Below the body of a robot mower there is a gap through which hands or feet could reach the blades. This part closes it round the nose and along both sides to the rear wheels, yet lets standing grass in at the front. From y −207 rearward a guard of 107 mm radius about (0, −168), its rim at z 52 or lower, surrounds the blades. The rear tyres are 202 mm across.

Datum: centreline, rear axle (nose toward −y) and lawn. It hangs from six bosses for 3.5 mm screws whose tips lie at z 98.5: (±43, −411), (±153, −300), (±155, −200). The band above surrounds it, with its inner face at y −422 on the centreline, x ±168.5 at y −330 and x ±174.4 at y −152, all at its lower edge. Higher up this face leans inward, at z 98.5 by 0.4, 1.0 and 1.35 mm. It should reach down to z 55 or lower, but stay above 45.

Inside, two casters sweep circles of 60 mm radius about (±95, −320), their balls up to z 84 and their rods, within 42 mm of the middle, up to z 91.5, and the part floats 6 mm against them. Obstacles push the nose with 50 N, spread over its width. Wet grass, stones, sun. 20,000 a year.

Something that scrapes over stones should give and spring back, so I choose polypropylene, injection moulded, in a black grade stabilised against sunlight, which would otherwise turn it brittle. A 2.5 mm flange lies under the bosses, inside the band, and a wall hangs from it to z 49. The flange's outer edge lies 2 mm inside the lower edge of the band's inner face. With 1.4 mm, its top edge would clear the leaning band by only 0.05 mm at its rear ends, too little for mouldings this wide. With 2 mm it clears it by 0.65 mm there, and by more toward the nose. At the casters the wall's inner face is at x 161, 6.2 mm outside their sweep, which just covers the float. The flange reaches in over the balls, 12 mm above their tops, and its inner edge stays 53 mm from the casters' middle, clear of the rods.

The wall is 4 mm thick at the flange and 3 mm near its foot, where the last 7 mm taper to a thin edge. Ten slots at 19.3 mm pitch open the nose to grass. They are about 14.5 mm wide at the foot and 9 mm above, so the teeth between them are strongest at their roots. There 50 N at the lower edge, 23 mm down, bends nine teeth, each 10 x 3.4 mm, with about 7 MPa.

Toward the rear the wall in the model is still cut off on a slope along the wheel arch. Its foot ends at y −188 and its top at −155, so about 100 and 55 mm stay open to the tyre, where the part should close the gap. There only the guard stands before the blades. It laps the wall's foot by 19 mm lengthwise but stands about 60 mm inside it, so a hand, some 30 mm thick, gets round its front end. Below the flange the wall must run on to y −115. That is 14 mm ahead of the tyre at the top, of which the float leaves 8, and 28 mm at the foot. Whether a hand or a child's foot still gets to the blades must then be tried with both parts fitted, before the mould is cut.

CAD program (CadQuery, mm):

```python
"""Skirt."""

import cadquery as cq

CLEAR = 3.9
SIDES = (1, -1)
RIDGE_Y = -42
HEIGHT = 259
ROOF_RISE = 0.21
DECK_FALL = 0.275
EDGE_RISE = 0.061
EDGE_X, BROW_Y = 145, -371
SKIRT_TOP = 96
SKIRT_Z = 49
BAND = [(0, -425), (45, -422), (92, -411), (135, -393), (158, -374), (168, -353), (171.5, -330)]
SKIRT = [(0, -407), (45, -404.5), (90, -398), (125, -387), (150, -370), (161, -350), (165, -328)]
BAND_SPLAY, SKIRT_SPLAY = 0.033, 0.021
TAIL_LIP = 5
KNEE_Y, LEG_SWEEP, LEG_RAKE, ARCH_LIP = -98, 0.667, 0.639, 3
COMB_SLOTS, COMB_PITCH, COMB_Z = 10, 19.3, 72
SKIRT_SCREWS = [(s * x, y) for x, y in ((43, -411), (153, -300), (155, -200)) for s in SIDES]


def roof_z(y):
    return HEIGHT + ROOF_RISE * (y - RIDGE_Y)


def deck_z(y):
    return HEIGHT - DECK_FALL * (y - RIDGE_Y)


def edge_z(y):
    """Height of the crease between shoulder and flank."""
    return roof_z(BROW_Y) + EDGE_RISE * (y - BROW_Y)


def beyond(point, normal):
    """All that lies on the normal's side of a plane."""
    return cq.Workplane(cq.Plane(origin=point, normal=normal)).rect(1800, 1800).extrude(900)


def splayed_wire(points, splay, z, rear_y, inset=0.0):
    """A plan outline: a curve round each half of the nose, and straight sides back to rear_y."""

    def side_x(y):
        return points[-1][0] + splay * (y - points[-1][1]) - inset

    moved = [(0, points[0][1] + inset)]
    for k in range(1, len(points)):
        way = (cq.Vector(*points[min(k + 1, len(points) - 1)]) - cq.Vector(*points[k - 1])).normalized()
        moved.append((points[k][0] - way.y * inset, points[k][1] + way.x * inset))
    moved[-1] = (side_x(moved[-1][1]), moved[-1][1])
    halves = []
    for s in SIDES:
        spots = [cq.Vector(s * x, y, z) for x, y in moved]
        rear = cq.Vector(s * side_x(rear_y), rear_y, z)
        ways = [cq.Vector(s, 0, 0), (rear - spots[-1]).normalized()]
        halves.append((cq.Edge.makeSpline(spots, tangents=ways), cq.Edge.makeLine(spots[-1], rear), rear))
    (left, left_side, a), (right, right_side, b) = halves
    return cq.Wire.assembleEdges([left, left_side, cq.Edge.makeLine(a, b), right_side, right])


def wire(z, rear_y, inset=0.0):
    return splayed_wire(SKIRT, SKIRT_SPLAY, z, rear_y, inset)


def loft(*wires):
    return cq.Workplane(obj=cq.Solid.makeLoft(list(wires), True))


def arch():
    """The room under the wheel arches and the deck."""
    room = (
        cq.Workplane("XY")
        .box(600, 660, 280, centered=False)
        .translate((-300, -400, 20))
        .cut(beyond((0, 0, edge_z(0) - ARCH_LIP), (0, -EDGE_RISE, 1)))
        .cut(beyond((0, 0, deck_z(0) - TAIL_LIP), (0, DECK_FALL, 1)))
    )
    for s in SIDES:
        room = room.cut(beyond((s * EDGE_X, KNEE_Y, edge_z(KNEE_Y)), (s * LEG_SWEEP, -1, LEG_RAKE)))
    return room


skirt = loft(wire(SKIRT_Z, -110, 2.6), wire(SKIRT_Z + 7, -110, 0.6), wire(SKIRT_TOP, -110))
skirt = skirt.cut(loft(wire(SKIRT_Z - 1, -100, 3.5), wire(SKIRT_TOP + 1, -100, 4.1)))

# flange, clear of the band's leaning inner face
flange = cq.Workplane("XY").add(splayed_wire(BAND, BAND_SPLAY, SKIRT_TOP, -110, 5)).toPending().extrude(2.5)
opening = cq.Workplane("XY").add(wire(SKIRT_TOP - 1, -100, 17)).toPending().extrude(5)
skirt = skirt.union(flange).cut(opening)
skirt = skirt.cut(arch().translate((0, -2.5, 0)))

slot = (
    cq.Sketch()
    .polygon([(7.4, 45), (7.1, 56), (4.9, 61), (4.6, COMB_Z), (-4.6, COMB_Z), (-4.9, 61), (-7.1, 56), (-7.4, 45), (7.4, 45)])
    .vertices("not (<Y or >Y)")
    .fillet(4)
    .reset()
    .vertices(">Y")
    .fillet(3.5)
    .reset()
)
comb = (
    cq.Workplane("XZ", origin=(0, -385, 0))
    .rarray(COMB_PITCH, 1, COMB_SLOTS, 1)
    .placeSketch(slot)
    .extrude(30)
)
screws = cq.Workplane("XY", origin=(0, 0, SKIRT_TOP)).pushPoints(SKIRT_SCREWS).circle(CLEAR / 2).extrude(3)

result = skirt.cut(comb).cut(screws)
```
